This propeller lifts a cargo quadcopter and turns clockwise seen from above. It has to give 25 N at 5,450 rpm in hover and 48 N at 7,600 rpm, from a motor with 1.0 N m to spare for it. There is a clear circle of 400 mm about the shaft.

From the seat upward, the shaft is 6 mm with an M6 thread and stands 31.5 mm tall. The seat is 26 mm across, with radial serrations from 11 mm radius outward. On top go a washer, 20 across and 2 thick, and a 9.1 mm flanged nut drawn to 3.5 N m. It flies in dust and up to 40 °C. The shop balances by hand. Quantity: 800 a year.

Hover power falls as the disc grows, so I use most of the circle: 381 mm, which leaves 9.5 mm all round. Three twisted blades in 800 equal copies a year call for a mould. PA6 with 30% glass gives the stiffness, and the bore is reamed to 6.05 afterwards so that the propeller can be balanced on it.

The pitch is about 200 mm over the outer half of the blade. Blade thickness falls from 4.9 mm at 23 mm radius to 1.3 at the tip, and the leading edge is the raised one for clockwise turning.

The hub is 28 across and 14 high. Solid, it would sink as it cools, so six pockets from below leave walls of 2.4 to 3.7 mm, with a rib behind each blade. The outer ring stays whole over the serrations. The nut's 3.5 N m gives about 2,900 N, or 10 MPa under the washer.

CAD program (build123d, mm):

```python
"""Propeller CW."""

import functools
import math
from build123d import *

UP = (Align.CENTER, Align.CENTER, Align.MIN)
PROP_D, BLADES = 381, 3
HUB_D, HUB_H, HUB_BORE, HUB_DRAFT = 28, 14, 6.05, 0.5
HUB_POCKETS, HUB_POCKET_R, HUB_RIB, HUB_SKIN = 6, (6.5, 11), 2.4, 3
BLADE_ROWS = [  # radius, leading edge ahead, trailing edge behind, their heights, thickness
    (10, 7.0, 8.0, 10.8, 2.4, 6.4),
    (23, 7.8, 10.2, 11.6, 1.5, 4.9),
    (36, 8.9, 13.0, 12.3, 1.0, 4.4),
    (49, 9.7, 15.3, 12.6, 0.8, 3.9),
    (62, 10.2, 16.8, 12.6, 0.8, 3.5),
    (75, 10.5, 17.6, 12.5, 1.2, 3.2),
    (88, 10.5, 17.6, 12.2, 2.0, 2.9),
    (101, 10.3, 16.9, 11.7, 3.0, 2.7),
    (114, 9.9, 15.4, 11.2, 4.0, 2.5),
    (127, 9.4, 13.6, 10.7, 4.8, 2.3),
    (140, 8.8, 11.7, 10.2, 5.5, 2.1),
    (153, 8.2, 9.8, 9.8, 6.0, 1.9),
    (166, 7.5, 8.0, 9.5, 6.5, 1.7),
    (179, 6.7, 6.2, 9.2, 6.9, 1.5),
    (192, 5.8, 4.4, 9.0, 7.3, 1.3),
]
CAMBER, TRAILING_LAND = 0.035, 0.7
TIP_R, TIP_Y = 10, -3  # the tip's rounding, and where it meets the swept circle


def sector_windows(count, radii, rib, corner):
    """Windows in a ring between straight ribs; the first lies about +x."""
    with BuildSketch() as sketch:
        Circle(radii[1])
        Circle(radii[0], mode=Mode.SUBTRACT)
        with PolarLocations(radii[1], count, start_angle=180 / count):
            Rectangle(2 * radii[1], rib, mode=Mode.SUBTRACT)
        fillet(sketch.vertices(), corner)
    return sketch.sketch


def mean_line(row, s):
    """(y, z) of a blade section's camber line: s = 0 at the leading edge, 1 at the trailing edge."""
    _, ahead, behind, z_lead, z_trail, _ = row
    return ahead - (ahead + behind) * s, z_lead + (z_trail - z_lead) * s + 4 * CAMBER * (ahead + behind) * s * (1 - s)


def half_thickness(row, s):
    """NACA four-digit thickness, with a land at the trailing edge."""
    naca = 5 * (0.2969 * math.sqrt(s) - 0.126 * s - 0.3516 * s ** 2 + 0.2843 * s ** 3 - 0.1036 * s ** 4)
    return (row[5] - 0.3 * TRAILING_LAND) * naca + TRAILING_LAND / 2 * s


@functools.cache
def propeller_body():
    """Hub and blades of the anticlockwise propeller, without pockets and bore."""
    steps = range(-8, 9)
    with BuildPart() as blade:
        for row in BLADE_ROWS:
            spots = [(1 - math.cos(k * math.pi / 16), math.copysign(1, k)) for k in steps]
            points = [(mean_line(row, s)[0], mean_line(row, s)[1] + side * half_thickness(row, s)) for s, side in spots]
            with BuildSketch(Plane.YZ.offset(row[0])):
                with BuildLine():
                    add(Edge.make_spline([Vector(p) for p in points], parameters=[float(k) for k in steps]))
                    Line(points[-1], points[0])
                make_face()
        loft()
        with BuildSketch():
            with Locations((PROP_D / 2 - TIP_R, TIP_Y)):
                Circle(TIP_R)
            Rectangle(PROP_D / 2 - TIP_R, HUB_D * 2, align=(Align.MIN, Align.CENTER))
        extrude(amount=HUB_H, mode=Mode.INTERSECT)
    with BuildPart() as body:
        Cone(HUB_D / 2, HUB_D / 2 - HUB_H * math.tan(math.radians(HUB_DRAFT)), HUB_H, align=UP)
        with PolarLocations(0, BLADES):
            add(blade.part)
    return body.part


def hub_pockets():
    depth = HUB_H - HUB_SKIN
    with BuildPart() as pocket:
        for z in (0, depth):
            inset = z * math.tan(math.radians(1))
            windows = sector_windows(HUB_POCKETS, (HUB_POCKET_R[0] + inset, HUB_POCKET_R[1] - inset), HUB_RIB + 2 * inset, 1)
            with BuildSketch(Plane.XY.offset(z)):
                add(windows.faces().sort_by(Axis.X)[-1])
        loft(ruled=True)
    with BuildPart() as pockets:
        with PolarLocations(0, HUB_POCKETS, start_angle=180 / HUB_POCKETS):  # a rib behind each blade
            add(pocket.part)
    return pockets.part


@functools.cache
def make_propeller_ccw():
    with BuildPart() as propeller:
        add(propeller_body())
        add(hub_pockets(), mode=Mode.SUBTRACT)
        Hole(HUB_BORE / 2)
    return propeller.part


with BuildPart() as propeller:
    mirror(make_propeller_ccw(), Plane.XZ)

result = propeller.part
```
